- Keeps the two ball bearings of a small load wheel apart.
- The bearings' inner rings face each other 42 mm apart; each ring's face runs from 20 to 28.6 mm in diameter.
- A fixed axle of 19.98 mm passes through.
- Around it the wheel's bore is 40 mm and turns.
- Load: up to 1.8 kN along the axle when the truck turns on the spot.
- It drops in before the second bearing is pressed home, out of sight.
- 600 a year.

Only the inner rings may be touched, so the outside diameter has to stay below 28.6 mm. At 26 mm it keeps 1.3 mm clear of the rings' edges and 7 mm clear of the turning wheel.

The bore is 20.1 mm. It slides over the axle freely, but until the axle is in, nothing centres the spacer: it can drop 7 mm, onto the wheel's bore, and block the axle's way. So a dummy axle, 19.9 mm in diameter and 70 mm long, is put through the first bearing and the spacer before the second bearing is pressed home. It stays there until the real axle pushes it out.

The ring that remains has 214 mm², so 1.8 kN of side thrust is 8.4 MPa. S235 is sufficient. The 42 mm length matters most: too long, and pressing the second bearing home would load the balls sideways. It is turned with both faces square.

CAD program (FreeCAD, mm):

```python
"""Wheel spacer. Stands between the bearings' inner rings."""

import FreeCAD as App
import Part
from FreeCAD import Vector

LOAD_WHEEL_W = 70
AXLE_D = 20
BEARING_W = 14

bore = AXLE_D + 0.1
outside = 26
length = LOAD_WHEEL_W - 2 * BEARING_W

ring = Part.makeCylinder(outside / 2, length).cut(Part.makeCylinder(bore / 2, length))

result = ring
Part.show(result)
```
